- A rail for a brake cylinder that can back off against springs when the pressure gets too high.
- Datum: the rear face of a bracket's front tab, 4 mm thick, with a 6.1 mm hole. Distances run rearward.
- The bracket's rear tab, from 153 to 159 mm, has a 9.7 mm hole.
- Two lugs, 10 mm thick with 11 mm holes, slide on the rod. At rest they start at 0 and 160 mm; both move 33 mm rearward and must stay guided.
- A coil spring with a 12 mm bore surrounds the rod between the front lug and the rear tab.
- The springs' thrust goes from lug to tab; the rod only guides.
- It must never work loose. No servicing is planned.
- Damp, with road spray on the rear end; 8,000 a year.

At full travel the rear lug lies between 193 and 203 mm, so the rod is 200 mm long and keeps 7 mm of it guided.

The diameter is 9.525 mm, a stock 3/8 in bar. It slides through the rear tab's hole and leaves over 1 mm all round inside the spring. As it carries only side load from the cylinder, plain S355 is enough, and it is soft enough to rivet.

The front end is turned down to a 6 mm spigot. Its shoulder rests on the tab, and the end is riveted over in front to a head 9 mm across and 1.6 mm high. That cannot shake loose as a nut could, at the price of drilling it out for a repair. The rod is zinc-plated before riveting, 12 µm thick as is usual outdoors, and passivated. Blackening would be thin protection for the end that meets the spray: with no servicing it would rust just where the rear lug has to slide. The zinc brings the rod to 9.55 mm and the spigot to 6.02 mm, which still enter their 9.7 and 6.1 mm holes. Riveting can crack it at the head, but the zinc beside a small crack goes on protecting the steel. The model shows the rod and spigot at their bare sizes.

The model, in CadQuery:

```python
"""Guide rod. z = 0 is its shoulder, on the tab's rear face, and z points forward, so distances rearward are negative; the spigot is riveted over the bracket's front tab."""

import cadquery as cq

IN = 25.4
BRACKET = 4
BASE_X = 86.5
BASE_L = 163
ROD_D = IN * 3 / 8  # bare, like the spigot; the zinc plate adds 0.024 to each
ROD_END = -36
SPIGOT_D = 6
ROD_SHOULDER = BASE_X + BASE_L / 2 - BRACKET
ROD_L, ROD_HEAD_D, ROD_HEAD_H = ROD_SHOULDER - ROD_END, 9, 1.6
riveted = True

rod = cq.Workplane("XY").circle(ROD_D / 2).extrude(-ROD_L)
if riveted:
    rod = (
        rod.union(cq.Workplane("XY").circle(SPIGOT_D / 2).extrude(BRACKET))
        .union(cq.Workplane("XY", origin=(0, 0, BRACKET)).circle(ROD_HEAD_D / 2).extrude(ROD_HEAD_H))
    )
else:
    rod = rod.union(
        cq.Workplane("XY")
        .circle(SPIGOT_D / 2)
        .extrude(BRACKET + ROD_HEAD_H * (ROD_HEAD_D / SPIGOT_D) ** 2)
    )

result = rod
```
